- A ventilated door leaf in the side of a field robot. 80 a year.
- Datum: foot of its pivot axis; x along the leaf, y inward, z up.
- Opening: jamb at x = -19, middle at x = 421, with another leaf beyond it; z = -4 to 1,052.
- Outer face flush at y = -12. Pivot bushes fit 10 mm holes at top and bottom.
- Two fan vents snap into 223 mm square openings centred at x = 199, z = 546 and 864.
- Latch: 22 mm stud with flats 20 mm apart, at x = 373, z = 351.
- Stay: a 220 mm arm pivoted on the body at x = 110, y = 3, with a 6 mm pin that runs in the leaf's top. It must stop the leaf at 106°.
- A hollow seal presses on the inside. Rain and dust.

A flat sheet would bow under the seal, so I fold a shallow tray from 1.5 mm DC01, a soft steel that bends cleanly: 431 x 1,047 mm, with 25 mm flanges on all four sides. Short reliefs keep the flanges apart at the corners.

The flange depth also suits the swing. The farthest heel corner is 17.7 mm from the pivot, and the jamb is 19 mm away.

The stay's pin runs in a 6.5 mm slot in the top flange. At 106° the pin lies at x = 162, so the slot begins at 159 and its end is the door stop. It runs on to 336, past the pin's closed place at 330, so the shut door never hangs on the stay.

The latch hole has flats 20.2 mm apart, which keep the latch from turning. Between the vent openings 95 mm of sheet remains.

CAD program (FreeCAD, mm):

```python
"""Left vent door."""

import math
import FreeCAD as App
import Part
from FreeCAD import Vector

PANEL_HOLE = 22.5
CAGE_TOP = 2296
THIN_T = 1.5
TUBE = 40
OPENING = 880
SILL_TOP = 1200
OPENING_H = CAGE_TOP - TUBE - SILL_TOP
DOOR_GAP, HEEL_GAP, DOOR_DEPTH, PIVOT, PIVOT_HOLE = 4, 7, 25, 12, 10
DOOR_W, DOOR_H = (OPENING - DOOR_GAP) / 2 - HEEL_GAP, OPENING_H - 2 * DOOR_GAP - 1
PIVOT_X = OPENING / 2 - HEEL_GAP - PIVOT
DOOR_SWING = 106
STAY_AT = (110, 3)
STAY_L = 220
STAY_PIN = 6
LATCH_X = 48
LATCH_Z = 1555
VENT_X = 222
VENT_Z = (1750, 2068)
VENT_CUT = 223

X, Y, Z = Vector(1, 0, 0), Vector(0, 1, 0), Vector(0, 0, 1)


def block(low, high):
    """Box between two opposite corners."""
    size = high - low
    return Part.makeBox(size.x, size.y, size.z, low)


def folded(low, high, along, across, t, radius=None):
    """Sheet bent to a channel that fills the box, with its web at the low y and its open side toward +y."""
    radius = radius or t
    outer = block(low, high)
    inner = block(low + (across + Y) * t, high - across * t + Y * t)

    def bends(box):
        return [e for e in box.Edges
                if abs((e.Vertexes[1].Point - e.Vertexes[0].Point).dot(along)) > 1
                and e.CenterOfMass.y < box.BoundBox.Center.y - 1]

    outer = outer.makeFillet(radius + t, bends(outer))
    inner = inner.makeFillet(radius, bends(inner))
    return outer.cut(inner)


DOOR_Z = SILL_TOP + DOOR_GAP


def stay_pin(swing):
    """How far along the leaf the stay's pin lies at that opening."""
    foot = App.Rotation(Z, swing).multVec(Vector(STAY_AT[0], STAY_AT[1], 0))
    return foot.x + math.sqrt(STAY_L ** 2 - (foot.y - STAY_AT[1]) ** 2)


def slot(start, end, y, width, z):
    """Face of a slot along x, from end to end."""
    r = width / 2
    a, b = start + r, end - r
    return Part.Face(Part.Wire([
        Part.LineSegment(Vector(a, y - r, z), Vector(b, y - r, z)).toShape(),
        Part.Arc(Vector(b, y - r, z), Vector(end, y, z), Vector(b, y + r, z)).toShape(),
        Part.LineSegment(Vector(b, y + r, z), Vector(a, y + r, z)).toShape(),
        Part.Arc(Vector(a, y + r, z), Vector(start, y, z), Vector(a, y - r, z)).toShape(),
    ]))


def make_left_door():
    """From the foot of its pivot; the leaf runs toward +x and faces -y."""
    heel, edge, face, back, relief = -PIVOT, DOOR_W - PIVOT, -PIVOT, DOOR_DEPTH - PIVOT, 2 * THIN_T + 0.5
    sides = folded(Vector(heel, face, relief), Vector(edge, back, DOOR_H - relief), Z, X, THIN_T)
    ends = folded(Vector(heel + relief, face, 0), Vector(edge - relief, back, DOOR_H), X, Z, THIN_T)
    door = sides.fuse(ends).removeSplitter()
    door = door.cut(Part.makeCylinder(PIVOT_HOLE / 2, DOOR_H))

    start, end = round(stay_pin(DOOR_SWING) - STAY_PIN / 2, 1), stay_pin(0) + STAY_PIN
    stay_slot = slot(start, end, STAY_AT[1], STAY_PIN + 0.5, DOOR_H)  # its end stops the door
    door = door.cut(stay_slot.extrude(Vector(0, 0, -THIN_T)))

    latch = Vector(PIVOT_X - LATCH_X, face, LATCH_Z - DOOR_Z)
    latch_hole = Part.makeCylinder(PANEL_HOLE / 2, THIN_T, latch, Y)
    flats = Part.makeBox(20.2, THIN_T, PANEL_HOLE + 1, latch - Vector(20.2 / 2, 0, (PANEL_HOLE + 1) / 2))
    return door.cut(latch_hole.common(flats))  # flats keep the latch from turning


door = make_left_door()
for z in VENT_Z:
    corner = Vector(PIVOT_X - VENT_X - VENT_CUT / 2, -PIVOT, z - DOOR_Z - VENT_CUT / 2)
    vent = Part.makeBox(VENT_CUT, THIN_T, VENT_CUT, corner)
    vent = vent.makeFillet(1, [e for e in vent.Edges if abs(e.Length - THIN_T) < 0.01])
    door = door.cut(vent)

result = door.removeSplitter()
Part.show(result)
```
